This lug holds the lower end of a heavy furnace door's hinge pin. Datum: the upright pin's axis; x runs toward the vessel's axis, y rearward.

- Pin: 60 mm journal, sliding fit. A nut tightens against the lug from below.
- The lug's top lies 265 mm below the vessel's axis, which is horizontal, along y, at x = 1,090. The vessel's outside radius is 786 mm.
- Two upright ribs on the vessel have facing sides at y = 355 and 715 and outer edges at x = 230.
- A 20 mm upright web from (20, 140) to (230, 660) stands on the lug and joins it to an upper lug, 560 mm away between centres.
- The door's weight gives 6.8 kN m, so 12 kN sideways here.
- The lug also stops the door: a 56 mm rubber buffer meets it with its centre at (−57, −63), at up to 24 kN.
- 20 a year.

The lug carries 12 kN from the pin back to the vessel and stops the swinging door. I flame-cut it from 30 mm S355 plate, so one outline does both jobs. It is welded to vessel, ribs and web.

Round the pin is an eye of 100 mm with a 60 mm hole. Its two sides have 40 × 30 = 1,200 mm², so 12 kN gives 10 MPa. At the stop the pin also presses back with about the buffer's 24 kN; if both add up, 36 kN gives 30 MPa. The hole is bored after the bracket is welded, to line up with the upper lug.

Behind the eye the plate widens and passes between the ribs, filling the 360 mm from one to the other. Its end is coped to the vessel's round with 0.1 mm to spare for the weld.

A horn beside the eye reaches 99 mm out from the pin. Its flat face stands 28 mm from the buffer's centre line, half the buffer's diameter, so the two meet exactly at the stop. The inner corner at its root is rounded by 8 mm. The buffer presses 10 mm from the horn's tip, measured along the face. The horn is strained most 20 mm from the tip, where it is 16 mm deep: 24,000 × 10 / (30 × 16² / 6) = 188 MPa, and this plate yields at 345 MPa.

The model, in build123d:

```python
"""Lower hinge lug."""

from functools import cache
from build123d import *

SEAM = 0.1  # fit-up gap on curved faces that are welded
BORE_R = 750
SHELL_WALL = 10
WATER_GAP = 14
JACKET_WALL = 12
SHELL_R = BORE_R + SHELL_WALL
JACKET_R = SHELL_R + WATER_GAP
OUTER_R = JACKET_R + JACKET_WALL
HINGE_X = -1090
HINGE_Y = -110
ARM_ANGLE = 32.5
ARM_HEIGHT = 490
LUG_THICK = 30
LUG_EYE = 100
LUG_FILLET = 8
RIB_Y = (225, 605)
RIB_THICK = 20
RIB_X = -860
RIB_GAP = 2
RIB_EDGE, RIB_FACES = RIB_X - HINGE_X, (RIB_Y[0] + RIB_THICK - HINGE_Y, RIB_Y[1] - HINGE_Y)
HINGE_LUG = [(35, -25), (RIB_EDGE - RIB_GAP, 285), (RIB_EDGE - RIB_GAP, RIB_FACES[0], RIB_GAP), *[(450, y) for y in RIB_FACES], (RIB_EDGE, RIB_FACES[1]), (-70, 160, 60)]  # from the main pin
THRUST_HEIGHT = 19
THRUST_SEAT = 4
BOSS_FLOOR = ARM_HEIGHT / 2 - THRUST_SEAT
LUG_Z = BOSS_FLOOR + THRUST_HEIGHT
HINGE_LIFT = 5
LIFT_JOURNAL = 60
BRACKET_LUG_Z = LUG_Z + HINGE_LIFT
DOOR_SWING = 100
STOP_PIN_R = 85
BUFFER_D = 56
HERE = (Pos(),)
CUT = Mode.SUBTRACT
ALONG_Y = Rot(-90, 0, 0)


def on(frames, places):
    return [frame * place for frame in frames for place in places]


def lifted(frames, z):
    return on(frames, [Pos(0, 0, z)])


def sketch(points):
    """A closed outline; a third number rounds that corner."""
    with BuildSketch() as outline:
        Polygon(*[p[:2] for p in points], align=None)
        for p in points:
            if len(p) > 2:
                fillet(outline.vertices().sort_by_distance((p[0], p[1], 0))[0], p[2])
    return outline.sketch


def prism(face, z0, z1, at=HERE, mode=Mode.ADD):
    for place in at:
        extrude(place * Pos(0, 0, z0) * face, z1 - z0, dir=place.z_axis.direction, mode=mode)


def plate(points, z0, z1, at=HERE, mode=Mode.ADD):
    prism(sketch(points), z0, z1, at, mode)


def boss(d, z0, z1, at=HERE, mode=Mode.ADD):
    with Locations(*lifted(at, (z0 + z1) / 2)):
        Cylinder(d / 2, z1 - z0, mode=mode)


def bore(d, z0, z1, at=HERE):
    boss(d, z0, z1, at, CUT)


def ring(outside, inside, z0, z1, at=HERE):
    boss(outside, z0, z1, at)
    bore(inside, z0, z1, at)


def hinge_lug(hole):
    stop = Rot(0, 0, -ARM_ANGLE - DOOR_SWING)
    horn = [tuple((stop * Pos(r, -BUFFER_D / 2)).position)[:2] for r in (STOP_PIN_R + 10, 30)]
    with BuildPart(mode=Mode.PRIVATE) as part:
        plate(HINGE_LUG + horn, 0, LUG_THICK)
        ring(LUG_EYE, hole, 0, LUG_THICK)
        fillet(part.edges().filter_by(Axis.Z).sort_by_distance((*horn[1], 0))[0], LUG_FILLET)
        bore(2 * (OUTER_R + SEAM), 0, RIB_FACES[1], [Pos(-HINGE_X, 0, -BRACKET_LUG_Z) * ALONG_Y])
    return part.part


@cache
def make_lower_hinge_lug():
    with BuildPart() as part:
        mirror(hinge_lug(LIFT_JOURNAL), about=Plane.XY)
    return part.part


result = make_lower_hinge_lug()
```
